- Shares out air behind a robot tool's plate. Datum: its fixing screw's axis at the plate's back; X to the right seen from the front, Z up.
- Plate: 4 mm thick, with a 12.5 mm slot from Z = -33.5 to +8. One M5 screw comes through it from the front; its washer dips 1.8 mm into the slot. The part must not turn.
- Air: 6 bar in by one M5 elbow, out by four M5 barbs (6 mm studs, 8 mm sealing washers 1 mm thick), all from behind.
- Vacuum: one M5 elbow behind, one in front standing in the slot, joined straight through.
- Neighbours: clamping parts at X = -15.5 and X = +9.5; plate's end at Z = 13; a wrist of 70 mm diameter about X = -25, Z = -69.5.
- 300 a year.

Five air ports in a row need length, and the vacuum must pass through the slot, so the block is a rail with a foot beside it. The rail is 9 mm wide at X = -10. Its ports stand at Z = 6, -3, -12, -21 and -30, and the 9 mm pitch leaves 1 mm between the sealing washers. Its rounded end clears the wrist by 2.8 mm.

One 4.2 mm gallery, drilled from the end, joins all five ports; its mouth is tapped M5 for a plug. The block is 13 mm high, which gives the ports 6.2 mm of thread above the gallery.

The foot covers the slot and holds the screw's thread, with the vacuum hole 16.5 mm below it. Under it a tongue, 12.2 mm wide and 30 long, stands 2 mm into the slot and stops the block from turning. With the washer's 1.8 mm it fills 3.8 of the plate's 4 mm.

At 300 a year, milling 6061-T6 with straight drillings needs no tooling.

The model, in build123d:

```python
"""Upper manifold. Drawn first as its mirror image, the lower manifold, where y is the brief's Z.
The finished part has x = X, y = -Z (down) and z backward from the plate's back; its origin is the brief's datum."""

import math
from build123d import *

SHORT_SLOT = 12.5
PORT_D = 5
PORT_DRILL = 4.2
DRILL_POINT = 118
BREAK = 0.3
SLOT_PLAY = 0.3
PILOT_W = SHORT_SLOT - SLOT_PLAY
MANIFOLD_H = 13
MANIFOLD_END = 13
RAIL_X, RAIL_W, FOOT_X, FOOT_BLEND, MANIFOLD_CORNER = -10, 9, 9, 5, 2
MANIFOLD_PITCH, AIR_INLET_Y, VACUUM_Y = 9, 6, -16.5
MANIFOLD_PORTS = [AIR_INLET_Y - k * MANIFOLD_PITCH for k in range(5)]  # the inlet, then four outlets
FOOT_Y, TONGUE_END, TONGUE_H = VACUUM_Y - PILOT_W / 2, 7.5, 2  # the tongue stands in the slot, and keeps the block from turning
GALLERY_Z = 4.5
GALLERY_TAPPED = 5.5
MANIFOLD_TAPPED = 6.2
GALLERY_L = MANIFOLD_END - MANIFOLD_PORTS[-1]
ON_BASE = (Align.CENTER, Align.CENTER, Align.MIN)


def point_length(d):
    """Length of a twist drill's point."""
    return d / 2 / math.tan(math.radians(DRILL_POINT / 2))


def drilled(*steps, lead=0):
    """Half section of a drilled hole along +z, from its (diameter, depth) steps; each step ends in the drill's point."""
    points = [(0, 0), (steps[0][0] / 2 + lead, 0)] + [(steps[0][0] / 2, lead)] * bool(lead)
    for (d, depth), (next_d, _) in zip(steps, (*steps[1:], (0, 0))):
        points += [(d / 2, depth), (next_d / 2, depth + point_length(d - next_d))]
    return points


def turned(points):
    """Solid of revolution about z from its half section (radius, z)."""
    with BuildPart(mode=Mode.PRIVATE) as part:
        with BuildSketch(Plane.XZ):
            Polygon(*points, align=None)
        revolve(axis=Axis.Z)
    return part.part


def manifold_outline():
    """A rail for the ports, and beside it a foot across the slot."""
    left, right, end = RAIL_X - RAIL_W / 2, RAIL_X + RAIL_W / 2, MANIFOLD_PORTS[-1]
    with BuildSketch(mode=Mode.PRIVATE) as sketch:
        with BuildLine():
            Polyline((right, end), (right, FOOT_Y), (FOOT_X, FOOT_Y), (FOOT_X, MANIFOLD_END), (left, MANIFOLD_END), (left, end))
            ThreePointArc((left, end), (RAIL_X, end - RAIL_W / 2), (right, end))
        make_face()
        fillet(sketch.vertices().sort_by_distance((right, FOOT_Y, 0))[0], FOOT_BLEND)
        fillet(sketch.vertices().group_by(Axis.X)[-1], MANIFOLD_CORNER)
    return sketch.sketch


def tongue_outline():
    with BuildSketch(mode=Mode.PRIVATE) as sketch, Locations((0, (FOOT_Y + TONGUE_END) / 2)):
        SlotOverall(TONGUE_END - FOOT_Y, PILOT_W, rotation=90)
    return sketch.sketch


def make_lower_manifold():
    """Lies on the plate's back with z = 0. One gallery joins the five ports of the rail; the vacuum passes straight through the foot."""
    with BuildPart() as part:
        extrude(manifold_outline(), amount=MANIFOLD_H, dir=(0, 0, 1))
        extrude(tongue_outline(), amount=-TONGUE_H)
        chamfer(part.faces().sort_by(Axis.Z)[0].edges(), BREAK)
        with Locations(Plane((RAIL_X, MANIFOLD_END, GALLERY_Z), z_dir=(0, -1, 0))):
            add(turned(drilled((PORT_DRILL, GALLERY_L))), mode=Mode.SUBTRACT)
            Cylinder(PORT_D / 2, GALLERY_TAPPED, align=ON_BASE, mode=Mode.SUBTRACT)
        with Locations(*[Plane((RAIL_X, y, MANIFOLD_H), z_dir=(0, 0, -1)) for y in MANIFOLD_PORTS]):
            add(turned(drilled((PORT_DRILL, MANIFOLD_H - GALLERY_Z))), mode=Mode.SUBTRACT)
            Cylinder(PORT_D / 2, MANIFOLD_TAPPED, align=ON_BASE, mode=Mode.SUBTRACT)
        with Locations((0, 0), (0, VACUUM_Y)):
            Hole(PORT_D / 2)
    return part.part


with BuildPart() as part:
    add(make_lower_manifold())
    mirror(about=Plane.XZ, mode=Mode.REPLACE)

result = part.part
```
